At each stern corner of a deep-sea vehicle's frame, an upright joins the lower side rail to the top of the frame, 680 mm above the rail, where a foam pack rests. The rail is 50 mm wide and ends 75 mm behind the axis of a cross beam, 80 x 80 mm, which meets the upright's inboard face with its top at 680 mm; that face is flush with the rail's inboard side. Equipment is drawn out through the bay, so no diagonals are allowed, and each upright must take 15 kN of pull in a snatched lift and 2.5 kN at its top, sideways or fore and aft. Two a year, in sea water at 600 bar.

Without diagonals the post works as the leg of a portal, so bending decides its section. I use 6061 box of 150 x 50 x 8 mm, sawn square and welded. The 50 mm side sits exactly on the rail. The 150 mm side lies fore and aft, centred on the beam, and uses the rail right to its end.

Sideways, the weak way, the cross beam holds the top, but the rail can only twist, so I count the foot as hinged: 2.5 kN gives 2.5 x 680 = 1,700 N m, or 38 MPa on 44,900 mm³. Fore and aft the beam can only twist, so I count the top as free: 2.5 x 680 = 1,700 N m, or 18 MPa on 96,600 mm³. The lift's pull adds 5 MPa on 2,944 mm². All of it stays far below the 110 MPa or so that welded 6061 bears.

The post runs up past the end of the cross beam to 680 mm, so the beam is welded to a flat face. Two 12 mm holes through the narrow faces, 70 mm from the ends, let the sea in.

The model, in FreeCAD:

```python
"""Stern post, drawn lying along x: its foot, on top of the rail, is at x = 690 and its top at x = 1370. y runs fore and aft."""

import FreeCAD as App
import Part
from FreeCAD import Vector

FLOOD_D, FLOOD_END = 12, 70  # every tube floods at depth
FRAME_TOP, FOAM_Z = 690, 1370
POST = (150, 50, 8)


def box_section(section, start, end):
    """A length of box section along x, with its flood holes."""
    w, h, wall = section
    length = end - start
    outer = Part.makeBox(length, w, h, Vector(start, -w / 2, -h / 2))
    bore = Part.makeBox(length, w - 2 * wall, h - 2 * wall, Vector(start, wall - w / 2, wall - h / 2))
    tube = outer.cut(bore)
    for x in (start + FLOOD_END, end - FLOOD_END):
        tube = tube.cut(Part.makeCylinder(FLOOD_D / 2, w + 2, Vector(x, -w / 2 - 1, 0), Vector(0, 1, 0)))
    return tube


post = box_section(POST, FRAME_TOP, FOAM_Z)

result = post
Part.show(result)
```
